- Closes the rear of a robot joint over its drive board; taken off for service.
- Datum: where the joint's axis crosses the axis of its side port.
- Housing rim: 150 mm outside, in a plane that crosses the joint's axis at 57 mm and rises at 16° toward the port.
- A 2 mm sponge gasket lies on the rim, to be squeezed to 1.4 mm.
- Fixing points: three posts with M3 threads, tops at 72.6 mm, 62 mm from the axis, at 60°, 180° and 300° from the port. Button-head screws with 0.5 mm sealing washers.
- Board and plugs reach 62 mm.
- Near a welding arc: ultraviolet light, grit, splashes. People may bump into it.
- 8,000 a year.

The sloping rim and rounded crown would be slow to machine; a mould gives them at once, and 8,000 a year pays for it. ASA stands up to the arc's ultraviolet light and to knocks. Hot spatter can still mark it.

The wall is 2.2 mm on the crown and about 2.3 mm low on the side opposite the port, and thickens to between 3 and 3.3 mm in the shoulders and on the side toward the port. The dome rises from the slanted rim to a nearly flat crown, 83 mm high on the axis, with rounded shoulders where people may touch it.

The screw seats are 2 mm thick and rest on the posts. The posts therefore stop the cap, and the gasket is squeezed to 1.4 mm along the joint's axis, which is 1.35 mm square to the rim, however hard the screws are turned. The heads lie in 9 mm notches that run out through the crown's edge, with 1 mm radii in their corners.

A bead round the rim laps 1.2 mm over the housing, with about 0.3 mm of play, and shields the gasket from direct splashes.

The outer edges of the notches and the bead are rounded by 0.5 mm, because sharp ones can scratch someone who bumps into them. The mould parts at the top of the bead's lower round, where the cap is widest.

CAD program (CadQuery, mm):

```python
"""Large cap."""

import math
import cadquery as cq

CLEAR = {2: 2.4, 3: 3.4, 4: 4.5, 5: 5.5, 6: 6.6, 8: 9}
RIM_SLOPE, CROWN_SLOPE = math.tan(math.radians(16)), math.tan(math.radians(4))
CAP_ROWS = ((0, 0), (0.75, 0.025), (1, 0.03), (1, 0.12), (1, 0.32))  # poles of the dome: rise and inset, as shares
CAP_WALL, BEAD, BEAD_HEIGHT, BEAD_LAP = 2.2, 1.7, 2, 2.6
GASKET_ROOM = 1.4
CAP_SEAT = 2
CAP_NOTCH, CAP_NOTCH_ROOT = 9, 1  # the large cap's screws sit in notches that run out through its edge; the radius in their corners
CAP_EDGE = 0.5  # rounds the outer edges of notches and bead, which people may bump into
POST_ANGLES = (60, 180, 300)
POST = 3
BOARD_Z = 27
BOARD_T = 1.6

r = 75  # barrel
top = 83  # crown of the cap
web = 24  # top of the wall behind the motor
post_r = 62
cap_post = 20
rim = r + 3.5 - r * RIM_SLOPE  # height of the cap's seat on the axis
board_top = web + BOARD_Z + BOARD_T
post_top = board_top + cap_post
seat = post_top + CAP_SEAT

DOME_STEPS = 24  # steps between the dome's sections, from rim to crown


def cos(degrees):
    return math.cos(math.radians(degrees))


def sin(degrees):
    return math.sin(math.radians(degrees))


def polar(radius, degrees):
    return radius * cos(degrees), radius * sin(degrees)


def cap_dome(wall=0.0):
    """Four quarters that rise from the slanted rim to the flat crown; with a wall, the room inside."""
    base = rim + GASKET_ROOM + 0.9
    # radius, height on the axis, and rise toward +x of each row of poles
    poles = []
    for rise, inset in CAP_ROWS:
        radius = r * (1 - inset) - wall
        slope = RIM_SLOPE + (CROWN_SLOPE - RIM_SLOPE) * rise
        poles.append((radius, base + (top - base) * rise - wall, radius * slope))

    sections = []
    for step in range(DOME_STEPS + 1):
        u = step / DOME_STEPS
        shares = [math.comb(4, i) * u**i * (1 - u) ** (4 - i) for i in range(5)]
        radius, height, lift = (sum(s * pole[k] for s, pole in zip(shares, poles)) for k in range(3))
        slope = lift / radius
        sections.append(cq.Wire.assembleEdges([
            cq.Edge.makeEllipse(
                radius * math.hypot(1, slope), radius,
                cq.Vector(0, 0, height), cq.Vector(-slope, 0, 1), cq.Vector(1, 0, slope),
                start, start + 90,
            )
            for start in range(-15, 345, 90)
        ]))
    return cq.Workplane(obj=cq.Solid.makeLoft(sections))


def rim_slab(*rings):
    """A slice that lies parallel to the rim; rings, from below: (radius, height above the rim)."""
    wires = [
        cq.Wire.makeEllipse(
            radius * math.hypot(1, RIM_SLOPE), radius,
            cq.Vector(0, 0, rim + above), cq.Vector(-RIM_SLOPE, 0, 1), cq.Vector(1, 0, RIM_SLOPE),
        )
        for radius, above in rings
    ]
    return cq.Workplane(obj=cq.Solid.makeLoft(wires, True))


def bead_rings():
    """The bead's outside; its two edges are rounded in steps of 15 degrees."""
    low, high = GASKET_ROOM - BEAD_LAP + CAP_EDGE, GASKET_ROOM + BEAD_HEIGHT - CAP_EDGE
    return [(r + out - CAP_EDGE + CAP_EDGE * cos(angle), above + CAP_EDGE * sin(angle))
            for out, above, start in ((BEAD, low, -90), (BEAD - 0.15, high, 0)) for angle in range(start, start + 91, 15)]


def cap_notches(width, floor, root):
    """From each screw out through the crown's edge, with draft."""
    length = 2 * (r - post_r)
    notch = (
        cq.Workplane("XY", origin=(r, 0, floor))
        .slot2D(length + width, width)
        .workplane(offset=20)
        .slot2D(length + width + 1, width + 1)
        .loft()
        .faces("<Z").edges().fillet(root)
    )
    return [notch.rotate((0, 0, 0), (0, 0, 1), angle) for angle in POST_ANGLES]


def notched(dome, notches, radius):
    """The dome less its notches, with their edges in its surface rounded."""
    for notch in notches:
        dome = dome.cut(notch, clean=False)
    edges = [edge for face in dome.faces().vals() for wire in face.innerWires() for edge in wire.Edges()]
    return dome.newObject(edges).fillet(radius)


def cap_skin():
    skin = notched(cap_dome(), cap_notches(CAP_NOTCH, seat, CAP_NOTCH_ROOT), CAP_EDGE)
    return skin.union(rim_slab(*bead_rings()), clean=False)


def cap_room():
    walls = cap_notches(CAP_NOTCH + 2 * CAP_SEAT, post_top, CAP_NOTCH_ROOT + CAP_SEAT)
    room = notched(cap_dome(CAP_WALL), walls, CAP_NOTCH_ROOT)
    return room.union(rim_slab((r + 0.35, -3), (r + 0.25, GASKET_ROOM)), clean=False)


screw_holes = (
    cq.Workplane("XY", origin=(0, 0, post_top - 1))
    .pushPoints([polar(post_r, angle) for angle in POST_ANGLES])
    .circle(CLEAR[POST] / 2)
    .extrude(CAP_SEAT + 2)
)

cap = cap_skin().cut(cap_room(), clean=False).cut(screw_holes, clean=False)

result = cap
```
